This is the driven pivot of a welding positioner's tilting head. It is fixed in a 25 mm hole of the head's 12 mm steel end plate and must run in line with a second pivot at the head's other end. Measured outward from the plate's face, a worm wheel with a 30 mm bore and an 8 x 7 x 22 mm key takes 0 to 24 mm, and a fixed cast-iron bush with a 30 mm bore takes 24 to 52 mm. At 52 mm a clamping cap bears on the bush; it has a pocket 24 mm across flats and 5 mm deep, and must turn with the pivot. An M8 screw draws the cap on. The wheel passes 52 N·m, the cap up to 38 N·m, and the bush carries up to 1.4 kN. 200 a year.

Welding is the simplest way to fix a shaft in a plate for good, so the steel is S355, which welds readily. A 24.9 mm stub, 9 mm long, enters the 12 mm plate and leaves 3 mm of the hole for a plug weld. Welding pulls the axis, so the piece is turned oversize; journal, flats and keyway are milled after welding, in line with the other pivot.

The journal finishes at 29.9 mm, which gives 0.1 mm of play in the bush. The keyway is 4 mm deep. At 52 N·m the key carries 52 / 0.015 = 3.5 kN, about 80 MPa on its straight flank.

The journal ends at 56 mm, so 4 mm enter the cap's 5 mm pocket. The last millimetre stays free, and the screw therefore clamps the cap on the bush and not on the shaft's end. Two flats, 23.95 mm apart, turn the cap. The end is tapped M8, 17 mm deep.

CAD program (CadQuery, mm):

```python
"""Drive trunnion."""

import math
import cadquery as cq

PITCH = {3: 0.5, 4: 0.7, 5: 0.8, 6: 1, 8: 1.25, 10: 1.5}  # ISO metric coarse
DRILL_POINT = 118

UPRIGHT_Y = 150
UPRIGHT_T = 5
TRUNNION_D, TRUNNION_PLAY, TRUNNION_STUB_D, TRUNNION_STUB_L = 30, 0.1, 25, 9
BUSH_FLANGE_T = 9
BUSH_FACE = UPRIGHT_Y + UPRIGHT_T + BUSH_FLANGE_T
LOCK_FLATS = 24
LOCK_TENON = 4
LOCK_POCKET = 5
HEAD_FAR = 112
DRIVE_TRUNNION_L = BUSH_FACE + LOCK_TENON - HEAD_FAR
KEY_W = 8
KEY_DEEP = 4
WHEEL_KEY_Z, WHEEL_KEY_L = 12, 22
TENON_PLAY = 0.05


def trunnion_blank(length):
    """The journals are finished in line once the head is welded."""
    journal, stub = TRUNNION_D - TRUNNION_PLAY, TRUNNION_STUB_D - 0.1
    return (
        cq.Workplane("XY")
        .circle(journal / 2)
        .extrude(length)
        .union(cq.Workplane("XY").circle(stub / 2).extrude(-TRUNNION_STUB_L))
        .faces("<Z or >Z")
        .edges()
        .chamfer(1)
    )


def tapped_hole(z, d, depth):
    """A blind tapped hole down from z, drawn at its major diameter."""
    drill = d - PITCH[d]
    drill_depth = depth + 3 * PITCH[d]
    point = drill / 2 / math.tan(math.radians(DRILL_POINT / 2))
    return (
        cq.Workplane("XZ", origin=(0, 0, z))
        .polyline([
            (0, 1),
            (d / 2, 1),
            (d / 2, -depth),
            (drill / 2, -depth),
            (drill / 2, -drill_depth),
            (0, -drill_depth - point),
        ])
        .close()
        .revolve(360, (0, 0, 0), (0, 1, 0))
    )


def keyway(radius, z, width, length, deep):
    """A closed shaft keyway towards +x."""
    return (
        cq.Workplane("YZ", origin=(radius - deep, 0, z))
        .slot2D(length, width, 90)
        .extrude(deep + 1)
    )


def flats(af, z0, z1):
    return (
        cq.Workplane("XY", origin=(0, 0, z0))
        .pushPoints([(0, 0.75 * af), (0, -0.75 * af)])
        .rect(2 * af, af / 2)
        .extrude(z1 - z0)
    )


result = (
    trunnion_blank(DRIVE_TRUNNION_L)
    .cut(tapped_hole(DRIVE_TRUNNION_L, 8, 17))
    .cut(keyway(TRUNNION_D / 2, WHEEL_KEY_Z, KEY_W, WHEEL_KEY_L, KEY_DEEP))
    .cut(flats(LOCK_FLATS - TENON_PLAY, DRIVE_TRUNNION_L - LOCK_POCKET, DRIVE_TRUNNION_L))
)
```
